Inside a satellite's panel hinge, a coil spring surrounds the hinge pin with much room to spare. Something has to keep the coil centred, so that it neither rattles in launch nor rubs on the pin.

- Pin: 8 mm, hardened steel.
- Coil: 46 mm long, 17.8 mm inside at its tightest. It grows as the hinge opens by 90°. It weighs about 33 g and sees 12 g.
- Free width between the hinge's knuckles: 48 mm.
- It works in vacuum, where oil and grease are unwelcome.
- The yearly need is four.

Acetal slides on steel without oil, so a plain sleeve of it can lie loose between pin and coil. The load is small: 0.033 kg × 118 m/s² = 4 N.

The bore is 8.3 mm, which lets the sleeve turn freely on the pin. Outside it measures 16.5 mm. That leaves 1.3 mm across the coil at its tightest, so the spring never grips it, yet can move only 0.65 mm to a side on the sleeve. The sleeve itself can move 0.15 mm on the pin, so the coil stays within 0.8 mm of the centre.

At 47 mm it is 1 mm shorter than the gap between the knuckles and cannot jam there. It still supports the coil over its full length.

Half of it is turned from each end, then it is drilled.

The part in CadQuery (millimetres):

```python
"""Spring arbor."""

import cadquery as cq

HINGE_PIN_D = 8
KNUCKLE_X = (24, 42)
ARBOR_D = 16.5

outside = ARBOR_D
bore = HINGE_PIN_D + 0.3
height = 2 * KNUCKLE_X[0] - 1

ring = cq.Workplane("XY").circle(outside / 2).circle(bore / 2).extrude(height)

result = ring
```
